It carries a 6 kg tool along a rail; a belt pulls it with 150 N. Plan positions start at its middle, heights at the module's base (mm).

- Tool: M5 at 71 x 62 and 21 x 55.
- Rail: 40 wide, top at 38.5.
- Rollers: 17 across, fitted from below at (±23.5, ±27.5), beneath 12 mm spacers topping out at 42. Near axles: M5. Far ones: 8.96 bushes, heads 12.5 x 2.5 from height 50.3.
- Belt anchors: 34.5 wide, tops at 45, crests 16 wide to 48.6, outer ends 20.4 wide. They slide lengthwise; M4 lock screws at (±38.5, ±13.5), ±2.25.
- Tension bars: 8.9 x 37.9 at x = ±21, seated at 47; M4 from below at y = ±13.
- End stops: touch 11 to 20 off centre, heights 39 to 45.
- Sensor flag: M3, near side, x = ±41, heights 38 and 45.

Length up to 104. 800 yearly.

The tunnel over the rail runs from end to end, so it comes with an extruded 6063-T6 profile: 44 mm wide with its ceiling at 39.5, 1 mm above the rail. A narrower slot, 16.6 mm wide and up to 49, clears the anchors' crests. Pockets, bay, slots and holes are milled.

The roller pockets are 20 mm across for a 17 mm roller, so each roller can come up beside the rail and then move in. The width of 78 mm leaves 1.5 mm of wall outside them. The top at 53 gives the M5 axles 11 mm of thread.

The anchors slide on a deck milled at 45. Their bay is 35 mm wide and stops 3 mm short of each end. The remaining walls meet the end stops, and a gate of 20.8 mm between them lets the anchors' ends through. Slots on top give the lock screws 4.5 mm of travel.

A length of 98 mm stays inside the limit and leaves 4.25 mm of metal beyond those slots.

The model, in CadQuery:

```python
"""Carriage."""

import math
import cadquery as cq

PITCH = {3: 0.5, 5: 0.8}
CLEAR = {4: 4.3}  # ISO 273, fine series
DRILL_POINT = 140
MOUTH = 0.4
GUIDE_Y = 17
GUIDE_Z = 34.5
CAR_L = 98
CAR_W = 78
CAR_BOTTOM = 28
CAR_TOP = 53
CAR_R = 2
CAR_EDGE = 1
FIELD_W, FIELD_DEEP, RIB_W, RIB_H, RIB_PITCH = 38, 1.2, 2.4, 0.5, 6
FIELD_Z = CAR_TOP - FIELD_DEEP
TUNNEL = ((22, 39.5), (8.3, 49))  # half width and ceiling, as extruded: over the rail, and over the anchors' crests
STEP_Z, DECK_Z = TUNNEL[0][1], 45  # the deck is the milled ceiling on which the anchors slide
GATE_W = 20.8  # the deck runs out through each end between the end stops, which meet the wall on either side
BAY_W, BAY_R, END_WALL, END_WALL_R = 35, 3.2, 3, 2  # the room for the anchors' widest part, behind those walls: the carriage is lowered over them
TOOL_HOLES, TOOL_TAP = ((71, 62), (21, 55)), 9  # M5
FLAG_X, FLAG_Z, FLAG_TAP = 41, (38, 45), 5  # M3
LOCK_X, LOCK_Y, LOCK_TRAVEL, LOCK_SINK, LOCK_Z = 38.5, 13.5, 4.5, 8, 47.7
BAR_X, BAR_W, BAR_R, BAR_HOLE_Y = 21, 9, 2.2, 13
BAR_SEAT = 47
ROLLER_HUB_W = 8
ROLLER_REACH = 10.5
ROLLER_X, ROLLER_Y = 23.5, GUIDE_Y + ROLLER_REACH
ROLLER_POCKET, SPOT_D = 20, 14  # each roller comes up its pocket beside the rail, and then moves in
SPACER_T = 3.5
AXLE_Z = GUIDE_Z - ROLLER_HUB_W / 2
SPOT_Z = AXLE_Z + ROLLER_HUB_W + SPACER_T
AXLE_D = 5
BUSH_SINK_D = 15
BUSH_SINK_Z = 50.3
BUSH_BORE = 9
SIDES = (-1, 1)


def tap_drill(d):
    return round(d - PITCH[d], 2)


def drill_depth(d, thread):
    """Full-diameter depth of the tap drill under a blind thread."""
    return round(thread + 1.7 * PITCH[d], 1)


def point(d):
    """Length of a drill's point."""
    return d / 2 / math.tan(math.radians(DRILL_POINT / 2))


def tapped_hole(d, thread, mouth=0):
    """A cutter for a hole from z = 0 down: d to the thread's depth, then what the tap drill leaves, with its point."""
    drill, drilled = tap_drill(d), drill_depth(d, thread)
    rim = [(d / 2, -mouth), (d / 2 + mouth, 0)] if mouth else [(d / 2, 0)]
    half = [(0, 0), (0, -drilled - point(drill)), (drill / 2, -drilled), (drill / 2, -thread), (d / 2, -thread), *rim]
    return cq.Workplane("XZ").polyline(half).close().revolve(360, (0, 0), (0, 1))


def both_halves(half):
    """The outline whose right half, from the middle round to the middle, is given."""
    return [*half, *((-y, z) for y, z in reversed(half))]


def carriage_extrusion():
    """The extrusion, along x."""
    side = CAR_W / 2
    (y0, z0), (y1, z1) = TUNNEL
    outline = both_halves([
        (y1, z1), (y1, z0), (y0, z0), (y0, CAR_BOTTOM), (side, CAR_BOTTOM), (side, CAR_TOP - CAR_EDGE),
        (side - CAR_EDGE, CAR_TOP), (FIELD_W / 2, CAR_TOP), (FIELD_W / 2 - FIELD_DEEP, FIELD_Z)])
    ribs = (
        cq.Workplane("YZ", origin=(-CAR_L / 2, 0, FIELD_Z))
        .rarray(RIB_PITCH, 1, 3, 1)
        .rect(RIB_W, 2 * RIB_H)
        .extrude(CAR_L)
    )
    return (
        cq.Workplane("YZ", origin=(-CAR_L / 2, 0, 0))
        .polyline(outline)
        .close()
        .extrude(CAR_L)
        .edges("|X")
        .filter(lambda e: abs(e.Center().y) < side - 2 * CAR_EDGE and e.Center().z < FIELD_Z - 1)
        .fillet(0.2)
        .union(ribs)
    )


TOOL_POINTS = [(a * x / 2, b * y / 2) for x, y in TOOL_HOLES for a in SIDES for b in SIDES]
LOCK_POINTS = [(a * LOCK_X, b * LOCK_Y) for a in SIDES for b in SIDES]
BAR_POINTS = [(a * BAR_X, b * BAR_HOLE_Y) for a in SIDES for b in SIDES]
FLAG_POINTS = [(a * FLAG_X, z) for a in SIDES for z in FLAG_Z]
FIXED_POINTS = [(a * ROLLER_X, -ROLLER_Y) for a in SIDES]
BUSH_POINTS = [(a * ROLLER_X, ROLLER_Y) for a in SIDES]

tool_hole, flag_hole = tapped_hole(5, TOOL_TAP, MOUTH).val(), tapped_hole(3, FLAG_TAP).val()

carriage = (
    cq.Workplane("XY", origin=(0, 0, CAR_BOTTOM))
    .rect(CAR_L, CAR_W)
    .extrude(CAR_TOP - CAR_BOTTOM)
    .edges("|Z")
    .fillet(CAR_R)
    .faces(">Z")
    .edges()
    .chamfer(CAR_EDGE)
    .intersect(carriage_extrusion())
)

for d, z in ((ROLLER_POCKET, STEP_Z), (SPOT_D, SPOT_Z)):  # roller pockets, from below
    carriage = carriage.cut(
        cq.Workplane("XY", origin=(0, 0, CAR_BOTTOM))
        .pushPoints(FIXED_POINTS + BUSH_POINTS)
        .circle(d / 2)
        .extrude(z - CAR_BOTTOM)
    )

# the anchors' bay and its two gates, from below
gates = cq.Workplane("XY", origin=(0, 0, STEP_Z)).rect(CAR_L, GATE_W).extrude(DECK_Z - STEP_Z)
bay = (
    cq.Workplane("XY", origin=(0, 0, STEP_Z))
    .rect(CAR_L - 2 * END_WALL, BAY_W)
    .extrude(DECK_Z - STEP_Z)
    .edges("|Z")
    .fillet(BAY_R)
    .union(gates)
    .edges("|Z")
    .filter(lambda e: abs(e.Center().x) < CAR_L / 2 - 1 and abs(e.Center().y) < GATE_W / 2 + 1)
    .fillet(END_WALL_R)
)
carriage = carriage.cut(bay)

top = cq.Workplane("XY", origin=(0, 0, CAR_TOP))
carriage = (
    carriage.copyWorkplane(top)
    .pushPoints(FIXED_POINTS)
    .hole(AXLE_D)
    .pushPoints(BUSH_POINTS)
    .cboreHole(BUSH_BORE, BUSH_SINK_D, CAR_TOP - BUSH_SINK_Z)
    .pushPoints(BAR_POINTS)
    .hole(CLEAR[4])
    .cut(top.pushPoints(TOOL_POINTS).eachpoint(lambda loc: tool_hole.moved(loc), True))
)

for width, z in ((LOCK_SINK, LOCK_Z), (CLEAR[4], STEP_Z)):  # slots of the lock screws
    carriage = carriage.cut(
        cq.Workplane("XY", origin=(0, 0, z))
        .pushPoints(LOCK_POINTS)
        .slot2D(LOCK_TRAVEL + width, width)
        .extrude(CAR_TOP - z)
    )

# pockets of the tension bars
carriage = carriage.cut(
    cq.Workplane("XY", origin=(0, 0, BAR_SEAT))
    .rarray(2 * BAR_X, 1, 2, 1)
    .rect(BAR_W, FIELD_W)
    .extrude(CAR_TOP - BAR_SEAT)
    .edges("|Z")
    .fillet(BAR_R)
)

carriage = carriage.cut(
    cq.Workplane("XZ", origin=(0, -CAR_W / 2, 0))
    .pushPoints(FLAG_POINTS)
    .eachpoint(lambda loc: flag_hole.moved(loc), True)
)

result = carriage
```
